Needed: 1,200 toothed pulleys a year, three to a robot, each on the shaft of a small servo motor that drives a wrist axis.

Z 0 is the motor's flange face. The shaft is 14 mm across with a 5 mm key that stands 2 mm proud from Z 7 to 28. The pulley seats on a shoulder at Z 4, and the shaft ends at Z 30 with an M5 thread. The belt is HTD 5M, 9 mm wide, and runs from Z 20.5 to 29.5; the ratio asks for 24 teeth. A separate steel disc, 42 mm across, will be screwed to the shaft's end to keep the belt on that side. The belt has to go on after the pulley is fixed to the motor, with only that disc off. Peak torque is 3 N m, top speed 6,000 rpm. It runs dry under a cover.

At 3 N m the belt pulls with only 3/0.0191 = 157 N, so aluminium is enough and adds little inertia to a fast motor. The pulley is turned from bar, the 24 grooves are milled, and the keyway is broached.

The toothed part is 37.06 mm across and runs from Z 18 to 30.5, which gives the 9 mm belt some play. A 42 mm flange is turned on at the motor's side only. The other end stays open, so the belt slides on and the grooves run out freely.

The pulley ends 0.5 mm beyond the shaft, so the end screw clamps it against the shoulder through the steel disc. A slim hub, 22 mm across, bridges the way back to Z 4. The key presses on about 16 x 2 mm: 3/0.007/32 = 13 N/mm², which is low for this alloy.

The part in CadQuery (millimetres):

```python
"""Pulley."""

import math
import cadquery as cq

KEY = (5, 2)  # DIN 6885: width, and height over the shaft

# small motor
PILOT_HIGH, SHAFT, SHAFT_LONG = 3, 14, 30
SHOULDER = PILOT_HIGH + 1  # A hub stops here, clear of the pilot's face.

BELT_PITCH = 5
PULLEY_TEETH = 24
GROOVE_D, GROOVE_DEEP, GROOVE_TIP = 3.2, 2.2, 0.45  # HTD 5M; the tips are rounded for the roots of the belt's teeth


def pulley_d(teeth):
    return round(teeth * BELT_PITCH / math.pi - 1.14, 2)


def groove(teeth, start, end):
    """The cutter for the groove that lies on x."""
    r, half = pulley_d(teeth) / 2, GROOVE_D / 2
    floor = r - GROOVE_DEEP
    tip = math.sqrt(r ** 2 - (half + GROOVE_TIP / 2) ** 2)
    side = half + 1.5 * GROOVE_TIP
    bend = GROOVE_TIP * (1 - math.sqrt(0.5))
    return (
        cq.Workplane("XY", origin=(0, 0, start))
        .moveTo(floor + half, -half)
        .lineTo(tip - GROOVE_TIP, -half)
        .threePointArc((tip - bend, -half - bend), (tip, -half - GROOVE_TIP))
        .lineTo(tip, -side)
        .lineTo(tip + 2, -side)
        .lineTo(tip + 2, side)
        .lineTo(tip, side)
        .lineTo(tip, half + GROOVE_TIP)
        .threePointArc((tip - bend, half + bend), (tip - GROOVE_TIP, half))
        .lineTo(floor + half, half)
        .threePointArc((floor, 0), (floor + half, -half))
        .close()
        .extrude(end - start)
    )


HUB_D, PULLEY_FLANGE, PULLEY_TEETH_FROM, PULLEY_END = 22, 42, 18, SHAFT_LONG + 0.5
FLANGE_FROM = PULLEY_TEETH_FROM - 2
LEAD = 0.3  # lead-in chamfer

hub_r, flange_r, teeth_r, bore_r = HUB_D / 2, PULLEY_FLANGE / 2, pulley_d(PULLEY_TEETH) / 2, SHAFT / 2

body = (
    cq.Workplane("XZ")
    .polyline([
        (hub_r - LEAD, SHOULDER),
        (hub_r, SHOULDER + LEAD),
        (hub_r, FLANGE_FROM),
        (flange_r - LEAD, FLANGE_FROM),
        (flange_r, FLANGE_FROM + LEAD),
        (flange_r, PULLEY_TEETH_FROM - LEAD),
        (flange_r - LEAD, PULLEY_TEETH_FROM),
        (teeth_r, PULLEY_TEETH_FROM),
        (teeth_r, PULLEY_END - LEAD),
        (teeth_r - LEAD, PULLEY_END),
        (bore_r + LEAD, PULLEY_END),
        (bore_r, PULLEY_END - LEAD),
        (bore_r, SHOULDER + LEAD),
        (bore_r + LEAD, SHOULDER),
    ])
    .close()
    .revolve(360, (0, 0, 0), (0, 1, 0))
)

cutter = groove(PULLEY_TEETH, PULLEY_TEETH_FROM, PULLEY_END + 1)
for k in range(PULLEY_TEETH):
    body = body.cut(cutter.rotate((0, 0, 0), (0, 0, 1), 360 * k / PULLEY_TEETH))

# The broached slot for the shaft, toward +x: width, and depth from the axis.
wide, deep = KEY[0], SHAFT / 2 + KEY[1] + 0.3
keyway = cq.Workplane("XY").box(deep, wide, PULLEY_END + 1, centered=(False, True, False))

result = body.cut(keyway)
```
